Forward ballast for a small robotic fish, housed in a fairing under its belly. It also holds loose trim discs that users add or remove from outside.

Datum: x aft from the nose, z up from the keel, y = 0 on the centre plane, all in mm.

- Mass at least 15 g, as low and as far forward as the room allows.
- Room above: the underside of a sealed package, at about z = 27.5 at x = 21.5, falling to 19.5 at x = 41.
- Room below: at y = ±4 the fairing's outside lies at about z = 15 at x = 21.5, z = 8 at x = 27 and z = 3 at x = 37. It needs its own skin inside that. It ends at x = 43.
- Trim discs: up to three, 12 across and 1 thick, on an M3 x 8 screw from starboard at x = 34, z = 14.
- A compass sits on a board above, at z = 35.5.
- Always wet. Five a year.

The compass rules out ordinary steel, and the water asks for something that doesn't rust. Stainless 316 is dense, almost non-magnetic and takes a thread, so the ballast can hold the trim screw itself.

The fairing is narrow and deep, so the weight is an upright plate 8 mm thick, 4 mm to each side of the centre plane. Its six-sided outline runs from x = 21.5 to 41. The top edge slopes under the package, and the lower edge steps down with the belly. Corners are rounded to 1 mm.

The face is about 257 mm² after the hole, so the plate weighs 257 × 8 × 0.008 = 16.4 g.

The M3 hole goes right through at (34, 14). With three discs on, an 8 mm screw still has 5 mm of thread in the steel. A laser cuts the outline from plate, and the hole is drilled and tapped.

The part in build123d (millimetres):

```python
"""Pod weight. The forward ballast, tapped for the screw of the bow's trim discs.

It is drawn lying flat: X is the fish's x, Y is the fish's z, and Z runs to port from the starboard face, which lies 4 mm from the centre plane.
"""

from build123d import *

POD_WEIGHT = [(41, 4.5), (41, 19), (21.5, 27), (21.5, 19.5), (27, 11), (34, 6.5)]  # outline of the ballast plate in the pod, x and z
POD_WEIGHT_T, POD_WEIGHT_R = 8, 1
BOW_TRIM = (34, 14)
M3 = 3

with BuildPart() as weight:
    with BuildSketch() as outline:
        Polygon(*POD_WEIGHT, align=None)
        fillet(outline.vertices(), POD_WEIGHT_R)
    extrude(amount=POD_WEIGHT_T)
    with Locations(BOW_TRIM):
        Hole(M3 / 2)

result = weight.part
```
